Between its two decks, the frame of our drone is open at the sides, save for a web with 26 mm holes. Design the panel that covers the opening and keeps spray and fingers off the leads behind. One design serves both sides, which makes 120 a year.

Measure from the midpoint between two M3 threaded holes that lie 196 mm apart on a level line, in flat aluminium faces. The web lies 2.2 mm behind these faces, and the edges of the 2 mm thick decks 0.5 mm. The opening reaches 25 mm above and below that line. The canopy's rim is 26 mm above it and the belly's edge 30 mm below; stay between them. Lengthwise there is room for 125 mm to each side, after which the decks step outward.

There's no load beyond a hand's push. The panel is in plain view, in rain and sun, and nothing should stick out to catch a strap. A gap of 1 or 2 mm at the edges is fine.

A flat cover with two screws needs no tool, so it is laser cut from 3 mm ASA sheet, which bears sunlight.

It measures 248 x 52 mm with 2 mm corners. That leaves 1 mm at each end. It reaches 24 mm above the screw line and 28 mm below, so it covers the lower deck's edge, stops 1 mm short of the upper deck and keeps at least 2 mm from the canopy and the belly.

The M3 screws are countersunk so that nothing stands proud. A 90° sink, 6.8 mm wide over a 3.4 mm hole, is 1.7 mm deep. In 3 mm sheet that leaves 1.3 mm of straight hole under the head. The round hole is drilled and sunk in a jig after cutting. The laser cuts the other, a slot, and a 90° cutter sinks it while the jig slides 1.5 mm.

The slot gives the panel room to grow in the sun. At a rise of 30 K, ASA outgrows the aluminium by about 0.4 mm over the 196 mm between the screws. Two round sinks would hold their heads fast, and the panel would bow out by about 5 mm, where a strap can catch. So one of the two holes is a slot along the panel, 3.4 x 4.9 mm, with its sink drawn out to 6.8 x 8.3 mm. That gives 0.75 mm either way. The panel's end beyond the slot then moves by 0.5 mm, within its gap of 1 mm. The screw there has a nylon patch and is drawn up only snug, so that the panel can slide under it.

The part in OpenSCAD (millimetres):

```openscad
// Side panel. The origin is the middle of its inner face, 2 mm below the screw line; y points up and z outward.

$fn = 96;
eps = 0.01;

SIDES = [1, -1];
CLEAR_3 = 3.4;
PANEL_HALF = 124;
PANEL_T = 3;
PANEL_SINK = 6.8;
DECK_T = 2;
DECK_GAP = 50;
BULKHEAD_Y = 98;
PANEL_SCREWS = [for (s = SIDES) [s * BULKHEAD_Y, 2]];
PANEL_SLIDE = 1.5;  // the second hole is a slot, this much longer than wide, so that the panel can grow in the sun

module slot(h, r1, r2, slide) {
    hull()
        for (s = SIDES)
            translate([s * slide / 2, 0, 0])
                cylinder(h = h, r1 = r1, r2 = r2);
}

// through hole with a 90 degree sink in the outer face
module screw_hole(slide = 0) {
    sink = (PANEL_SINK - CLEAR_3) / 2;
    translate([0, 0, -eps])
        slot(PANEL_T + 2 * eps, CLEAR_3 / 2, CLEAR_3 / 2, slide);
    translate([0, 0, PANEL_T - sink])
        slot(sink + eps, CLEAR_3 / 2, PANEL_SINK / 2 + eps, slide);
}

difference() {
    linear_extrude(PANEL_T)
        offset(r = 2) offset(delta = -2)
            square([2 * PANEL_HALF, DECK_GAP + 2 * DECK_T - 2], center = true);
    translate(PANEL_SCREWS[0]) screw_hole();
    translate(PANEL_SCREWS[1]) screw_hole(PANEL_SLIDE);
}
```
